- Purpose: the fixed outer tube for one leg of a short tuning slide, standing straight out from a trumpet's valve casing.
- All distances are from the casing's axis, along the tube.
- Casing: 20 mm outside, port 11 mm; the port's seat is 13.25 mm across with a flat floor at 9.2 mm. Joined by silver solder.
- Sliding leg: 11.96 mm outside, sealed by grease, reaching in to 9.7 mm when home.
- The slide's bend stops against the tube's mouth at 25 mm.
- A second tube runs parallel, 20 mm away centre to centre; the two legs move together.
- Loads: up to 10 N along the axis when the slide is pulled; 0.2 bar of wet breath.
- Quantity: 1,000 a year, two per trumpet.

The leg needs a close, straight bore over the whole 15.3 mm that it enters. I make that bore 12.0 mm, for 0.04 mm of play that grease can fill. Silver-soldering so near the bore can pull it out of round, so it is reamed after the joint is made.

The piece is 70/30 brass tube, 13.2 mm outside, with a 0.6 mm wall. That outside drops into the 13.25 mm seat and centres the tube on its port.

The inner end is cut to the casing: it bears on the seat's flat floor, and its sides reach down round the 20 mm cylinder, giving the solder a longer joint. The outer end is cut square at 25 mm, as the stop for the slide's bend. No separate socket is needed, so the full length serves the leg.

CAD program (CadQuery, mm):

```python
"""Second tube."""

import cadquery as cq

SLEEVE = 13.2
SLEEVE_BORE = 12
SEAT_FLOOR = 9.2
HORNS = 7
SOLDER = 0.02
CASING = 20
SECOND_MOUTH = 25


def casing_body():
    """What the tube sits on: a casing along Y, and the floor of the seat that looks up."""
    above = (
        cq.Workplane("XY", origin=(0, 0, SEAT_FLOOR + SOLDER))
        .rect(3 * CASING, 3 * CASING)
        .extrude(CASING)
    )
    return (
        cq.Workplane("XZ")
        .circle(CASING / 2 + SOLDER)
        .extrude(CASING, both=True)
        .cut(above)
    )


def second_tube_body():
    return (
        cq.Workplane("XY", origin=(0, 0, HORNS))
        .circle(SLEEVE / 2)
        .circle(SLEEVE_BORE / 2)
        .extrude(SECOND_MOUTH - HORNS)
    )


body = second_tube_body()

result = body.cut(casing_body())
```
